This is the gripping face of a vacuum pad for lifting glass. Four pads carry a 400 kg pane, and two alone must hold it with a factor of two, at -0.65 bar and a friction of 0.5, at every tilt from upright to level, where it hangs under the pads.

It goes on a round aluminium plate, 316 mm across and 12 mm thick, with large windows cut through it. From the pad's centre the plate has M8 threads at 32 x 44 mm in each quarter, and a G1/4 suction port 104 mm out. A holder bolts flat on the plate's back. A 16 mm mesh disc must sit in your part at the port's mouth. Keep the pad under 450 mm across, to stay on the smallest panes.

Fitters must be able to break the seal by hand after release. Rain, sun and frost; 600 a year.

Upright, two pads must hold 7.85 kN in shear, so at a friction of 0.5 each needs 7.85 kN of suction. At -0.65 bar that is 0.121 m², a 392 mm circle.

That is too small for a leaning pane, whose weight also pulls it off the pads. The worst tilt is 27 degrees from upright, where each pad needs 3.92 x (0.894 / 0.5 + 0.447) = 8.77 kN, a 415 mm circle. A 400 mm pad gives 8.17 kN there, a factor of only 1.86. I make the pad 420 mm, which gives 9.01 kN and a factor of 2.05.

EPDM stands up to weather. It is compression-moulded straight onto the plate, flowing through its windows as well as bonding to it. At 600 a year the mould pays. The plate stays 1.5 mm proud at the back, so the holder clamps on metal.

A thin outer lip seals first, and a second lip at 396 mm backs it up. A 1 mm notch in the inner lip keeps the ring between them pumped, and throttles the leak if the outer lip fails. Inside, 36 studs of 26 mm meet the glass once the lips have flattened. They carry the suction at about 0.55 MPa on their 24 mm faces and leave channels for air to reach the port. Two tabs at the rim let a fitter peel the pad off.

The part in CadQuery (millimetres):

```python
"""Pad rubber."""

from math import radians, tan
import cadquery as cq

PAD_D = 420  # two pads hold the pane with a factor of two at the worst tilt, 27 degrees from upright
PAD_RIM_D, PAD_FACE, LIP_EDGE = 364, 7, 2
INNER_LIP_D, INNER_LIP_Z, INNER_LIP_H, LIP_ROOT = 396, 1, 4, 9  # the second sealing lip
BLEED_W, BLEED_H = 1, 0.5  # a notch in it keeps the ring between the lips pumped, and throttles a leak at the outer lip
STUD_D, STUD_Z, STUD_RINGS = 26, 3, ((40, 6), (80, 12), (132, 18))  # studs that bear on the glass
TAB_AT, TAB_ANGLE, TAB_L, TAB_W, TAB_TOP = 198, -55, 12, 9, 18
PLATE_D, PLATE_T, PLATE_PROUD = 316, 12, 1.5
WINDOW_D, WINDOW_CORNER, SPOKE_W = 292, 8, 28
END_WINDOW_X, END_WINDOW_ANGLE = 49, 66
SIDE_WINDOW_X, SIDE_WINDOW_Y = 28, 88
PORT_Y, PORT_BOSS_D, PORT_D = 104, 34, 8
SCREEN_D, SCREEN_T, SCREEN_GRIP = 16, 1.5, 0.5
HOLDER_T = 6
SEAT_T = 12
SEAT_SQUEEZE = 0.2
FLOOR = 35
SOCKET = 55
ARM = 45
ARM_Z = FLOOR + SOCKET / 2
HOLDER_TOP = ARM_Z - ARM / 2 - SEAT_T + SEAT_SQUEEZE
PLATE_TOP = HOLDER_TOP - HOLDER_T
PLATE_Z, PAD_BACK = PLATE_TOP - PLATE_T, PLATE_TOP - PLATE_PROUD


def turned(*outline):
    """A revolve about z, from (radius, z) corners."""
    return cq.Workplane("XZ").polyline(outline).close().revolve(360, (0, 0, 0), (0, 1, 0))


def is_window_corner(e):
    x, y = abs(e.Center().x), e.Center().y
    if abs(abs(y) - SIDE_WINDOW_Y) < 0.01:
        return abs(x - PORT_BOSS_D / 2) < 0.01
    return x > PORT_BOSS_D / 2 + 1


def make_pad_plate():
    far = PLATE_D / 2
    lean = far / tan(radians(END_WINDOW_ANGLE))
    flare = far - SIDE_WINDOW_Y
    base = cq.Workplane("XY", origin=(0, 0, PLATE_Z))
    end_window = (
        base.polyline([(END_WINDOW_X, SPOKE_W / 2), (far, SPOKE_W / 2), (far, far), (END_WINDOW_X + lean, SPOKE_W / 2 + far)])
        .close()
        .extrude(PLATE_T)
    )
    side_window = (
        base.polyline([(-SIDE_WINDOW_X, SIDE_WINDOW_Y), (SIDE_WINDOW_X, SIDE_WINDOW_Y), (SIDE_WINDOW_X + flare, far), (-SIDE_WINDOW_X - flare, far)])
        .close()
        .extrude(PLATE_T)
    )
    port_boss = (
        cq.Workplane("XY", origin=(0, PORT_Y - PORT_BOSS_D / 2, PLATE_Z))
        .slot2D(2 * PORT_BOSS_D, PORT_BOSS_D, 90)
        .extrude(PLATE_T)
    )
    windows = (
        end_window.mirror("YZ", union=True)
        .union(side_window)
        .mirror("XZ", union=True)
        .intersect(base.circle(WINDOW_D / 2).extrude(PLATE_T))
        .cut(port_boss)
        .edges("|Z")
        .filter(is_window_corner)
        .fillet(WINDOW_CORNER)
    )
    return base.circle(PLATE_D / 2).extrude(PLATE_T).cut(windows)


edge, lip = PAD_D / 2, INNER_LIP_D / 2
pad = turned(
    (0, PAD_FACE), (PLATE_D / 2, PAD_FACE), (PAD_RIM_D / 2, LIP_ROOT), (lip - 6, INNER_LIP_Z + INNER_LIP_H), (lip - 1, INNER_LIP_Z), (lip, INNER_LIP_Z), (lip + 1, INNER_LIP_H),
    (edge - LIP_EDGE, 0), (edge, 0), (edge, LIP_EDGE), (PAD_RIM_D / 2, PAD_BACK), (0, PAD_BACK),
)
pad = pad.cut(cq.Workplane("XY", origin=(0, lip, 0)).rect(BLEED_W, 6).extrude(INNER_LIP_Z + BLEED_H))

stud = turned((0, STUD_Z), (STUD_D / 2 - 1, STUD_Z), (STUD_D / 2, PAD_FACE), (0, PAD_FACE)).val()
for radius, count in STUD_RINGS:
    pad = pad.union(cq.Workplane("XY").polarArray(radius, 0, 360, count).eachpoint(lambda loc: stud.moved(loc)))

# pull tabs that break the seal
tabs = (
    cq.Workplane("XY", origin=(0, 0, LIP_ROOT - 3))
    .polarArray(TAB_AT, TAB_ANGLE, 360, 2)
    .rect(TAB_L, TAB_W)
    .extrude(TAB_TOP - (LIP_ROOT - 3))
)
pad = pad.union(tabs)

pad = pad.cut(make_pad_plate())  # the plate is vulcanised in

port = cq.Workplane("XY", origin=(0, PORT_Y, 0))
pad = pad.cut(port.circle(PORT_D / 2).extrude(PLATE_Z))
pad = pad.cut(port.circle((SCREEN_D - SCREEN_GRIP) / 2).extrude(PAD_FACE + SCREEN_T))

result = pad
```
